This is the swivel pin of a robot vacuum's front caster. Zero is the underside of the plastic fork's plate, up is positive, mm.

The fork holds the pin from 0 to 3.5, and its bore can be made to suit. Above it, from 3.5 to 14.5, the chassis has a plastic socket in which the pin turns. Its bore is 4.5 at the mouth, which is flared to 5.1, and narrows with the mould's draft to 4.27 at the upper end, where the edge is square. The roller's top is 3.5 below zero, so little room is left there. Space above the socket is free.

The owner pulls the whole caster out by hand to clear hair and pushes it back in. A round-wire grip ring does the holding: 0.5 wire, 4.7 across when free. It rests on the socket's upper end.

When the caster hits a door sill, the drive pushes with 16 N, acting 17 below the socket's mouth. Floors may be damp after mopping. We build 50,000 robots a year with one caster each.

The sill sets the material. 16 N × 17 mm is 272 N mm, and on a 4 mm shank that is 43 MPa. Steel takes it easily, while a plastic pin of this size would have little margin. A headed shank is a fastener's shape, so cold heading makes it in one blow.

The head is 7 across and only 1.4 high, which leaves 2.1 mm over the roller. It bears under the fork, so the fork can't slip off as the caster is pulled out.

The shank is 17 long, with a 0.4 chamfer to find the socket. A groove is rolled in at 14.6, just above the socket's end, 0.65 wide and 3.2 across at its floor. The ring can close there to 3.2 + 2 × 0.5 = 4.2, which is less than the socket's narrowest 4.27, but at a square edge a pull doesn't close it. The free ring's wire is centred on a circle of 4.7 − 0.5 = 4.2, so the socket's square edge meets it only (4.27 − 4.2) / 2 = 0.035 outside its lowest point: a slope of 8°, where a friction of 0.2 already holds up to 11°. The ring would stick there or be stripped off the pin. So the chassis's designer is asked for a bore of 4.5 right to the top, without draft, and a chamfer on its upper edge, at 30° to the axis and 4.9 across at the top. Until the socket has both, the owner can't count on pulling the caster out. The chamfer meets the wire at a slope of 60°. Less 11° for friction, it presses the ring in with tan 49° = 1.15 times the pull. The groove's upper edge meets the wire 0.1 inside its top, at 24°, and with friction spreads the ring with tan 35° = 0.70 times the pull at most, so a firm pull closes it. The pin suits this socket without a change: the groove keeps the ring above the chamfer while the caster carries weight, and when the robot is lifted the caster drops 0.6 before the ring holds it. Zinc plating guards against damp.

CAD program (CadQuery, mm):

```python
"""Caster stem. z = 0 is the underside of the fork."""

import cadquery as cq

SOCKET_TOP = 38
STEM_D = 4
FORK_Z = 23.5
STEM_HEAD, STEM_HEAD_H, STEM_L, GROOVE_D, GROOVE_W, GROOVE_Z = 7, 1.4, 17, 3.2, 0.65, SOCKET_TOP - FORK_Z + 0.1


groove = (
    cq.Workplane("XY", origin=(0, 0, GROOVE_Z))
    .circle(STEM_HEAD / 2)
    .circle(GROOVE_D / 2)
    .extrude(GROOVE_W)
)

stem = (
    cq.Workplane("XY")
    .circle(STEM_HEAD / 2)
    .extrude(-STEM_HEAD_H)
    .union(cq.Workplane("XY").circle(STEM_D / 2).extrude(STEM_L))
    .faces(">Z")
    .edges()
    .chamfer(0.4)
    .cut(groove)
)

result = stem
```
